One person with a hoist must be able to hang an 80 kg control box, 760 mm wide, inside a cabinet and tighten it from the front. Two of these parts cross its back, 780 mm apart in height, and each meets two M10 x 20 bolts with 21.8 mm flanges, placed 810 mm apart and so 25 mm beyond each side of the box; the bolts already sit loosely in tapped bosses behind 2.75 mm sheet, and may stand 1 mm out of place. A bolt carries up to 530 N downward and 150 N forward; 240 parts a year, in an outdoor cabinet.

The bolts are in place before the box arrives, so each end of the hanger has a keyhole. The box goes over the bolt heads, drops about 23 mm and hangs by itself while the bolts are tightened.

The eye is 24 mm, which passes the 21.8 mm flange. The slot above it is 13 mm: an M10 bolt has 1.5 mm to either side for misplaced bosses, and the flange still bears on 4.4 mm each side. The bolt then stands at the top of the slot, 11.5 mm above the eye's upper edge, so the flange's 10.9 mm radius clears the eye.

The plate is 860 x 70 mm, which leaves 25 mm beyond each bolt and 14 mm under each eye. At 6 mm thick it leaves 20 - 6 - 2.75 = 11.25 mm of bolt for the boss, more than one diameter. It is a flat laser-cut piece of mild steel, welded across the box's back.

The model, in build123d:

```python
"""Box hanger. Welded across the box's back. Its keyholes drop over two bolts, which are then tightened."""

from math import atan2, degrees, hypot
from build123d import *

BOX_W = 760
BOX_H = 900
BOX_RAIL_ZS = (60, BOX_H - 60)
BOX_BOLTS = [(x, z) for z in BOX_RAIL_ZS for x in (-25, BOX_W + 25)]  # beside the box, in reach from the front
HANGER_L, HANGER_T, HANGER_ZS, KEYHOLE = BOX_W + 100, 6, (-48, 22), (13, 24, 22)  # its edges, from the bolts; a keyhole's slot, eye and drop


def patch(us, vs, r=0, mode=Mode.ADD):
    """In a sketch: a rectangle between two values on each axis."""
    w, h = abs(us[1] - us[0]), abs(vs[1] - vs[0])
    with Locations((sum(us) / 2, sum(vs) / 2)):
        RectangleRounded(w, h, r, mode=mode) if r else Rectangle(w, h, mode=mode)


def discs(d, spots=((0, 0),), mode=Mode.ADD):
    with Locations(*spots):
        Circle(d / 2, mode=mode)


def holes(d, spots=((0, 0),)):
    discs(d, spots, Mode.SUBTRACT)


def slot(a, b, width, mode=Mode.SUBTRACT):
    """In a sketch: a slot between two centres."""
    with Locations(((a[0] + b[0]) / 2, (a[1] + b[1]) / 2)):
        SlotCenterToCenter(hypot(b[0] - a[0], b[1] - a[1]), width, rotation=degrees(atan2(b[1] - a[1], b[0] - a[0])), mode=mode)


width, eye, drop = KEYHOLE
with BuildPart() as hanger:
    with BuildSketch(Plane.XZ):
        patch(((BOX_W - HANGER_L) / 2, (BOX_W + HANGER_L) / 2), HANGER_ZS, 8)
        for x, _ in BOX_BOLTS[:2]:
            slot((x, 0), (x, -drop), width)
            holes(eye, [(x, -drop)])
    extrude(amount=-HANGER_T)

result = hanger.part
```
